The back of our wooden guitar body has an opening for the tremolo's springs, and it needs a lid. One per guitar, 6,000 a year. It rubs against the player's clothes and belt.

Datum: the middle of the row of six string holes, measuring toward the neck.

The opening runs from -16.5 to 124 mm and is 60 mm wide. Between -16.5 and 5.5 mm it is wider: 34.5 mm to one side of the centre line and 44.5 mm to the other. The body's back is flat to 50 mm on either side. Everything that moves stays below the surface.

Players must be able to change strings with the lid on. The strings go in from here, at 10.5 mm spacing, each with a ball 4 mm across at its end. The lid comes off now and then to adjust the springs. There is no budget for a mould this large.

A flat lid needs no mould: it is cut from 1.5 mm ABS sheet, which is light and bends without breaking when a belt catches it.

It is 96 mm wide. That covers the opening's widest side, 44.5 mm from the centre line, by 3.5 mm and stays on the flat part of the back. Lengthwise it runs from -30 to 136 mm, so it overlaps the ends by 13.5 and 12 mm. The corners are rounded to 6 mm for the clothes.

A slot of 66 x 10 mm lies over the string holes. The outer balls reach 28.3 mm from the middle, so all six pass, with 3 mm of room on either side.

Six holes of 3.4 mm take 2.9 mm tapping screws into the wood round the opening. They lie 37 mm from the centre line in three pairs, one at each end and one halfway, so the long edges don't lift.

The model, in FreeCAD:

```python
"""Rear cover.

y runs toward the neck, from an origin 12 mm on the neck's side of the string holes.
"""

import FreeCAD as App
import Part
from FreeCAD import Vector

STRING_HOLE_Y = -12
REAR_COVER, REAR_AT, REAR_SLOT = (96, 166, 1.5), (0, 41), (66, 10)
REAR_SCREWS = [(REAR_AT[0] + x, REAR_AT[1] + y) for x in (-37, 37) for y in (-77, 0, 77)]

length, width, thickness = REAR_COVER
cover = Part.makeBox(
    length,
    width,
    thickness,
    Vector(REAR_AT[0] - length / 2, REAR_AT[1] - width / 2, 0),
)
upright_edges = [
    e for e in cover.Edges if abs(e.Vertexes[0].Z - e.Vertexes[1].Z) > thickness / 2
]
cover = cover.makeFillet(6, upright_edges)

# the strings are fed through here
slot_length, slot_width = REAR_SLOT
r = slot_width / 2
x = slot_length / 2 - r
y = STRING_HOLE_Y
slot_outline = Part.Wire(
    [
        Part.LineSegment(Vector(-x, y - r, 0), Vector(x, y - r, 0)).toShape(),
        Part.Arc(Vector(x, y - r, 0), Vector(x + r, y, 0), Vector(x, y + r, 0)).toShape(),
        Part.LineSegment(Vector(x, y + r, 0), Vector(-x, y + r, 0)).toShape(),
        Part.Arc(Vector(-x, y + r, 0), Vector(-x - r, y, 0), Vector(-x, y - r, 0)).toShape(),
    ]
)
string_slot = Part.Face(slot_outline).extrude(Vector(0, 0, thickness))
screw_holes = [Part.makeCylinder(1.7, thickness, Vector(x, y, 0)) for x, y in REAR_SCREWS]

result = cover.cut([string_slot] + screw_holes)
Part.show(result)
```
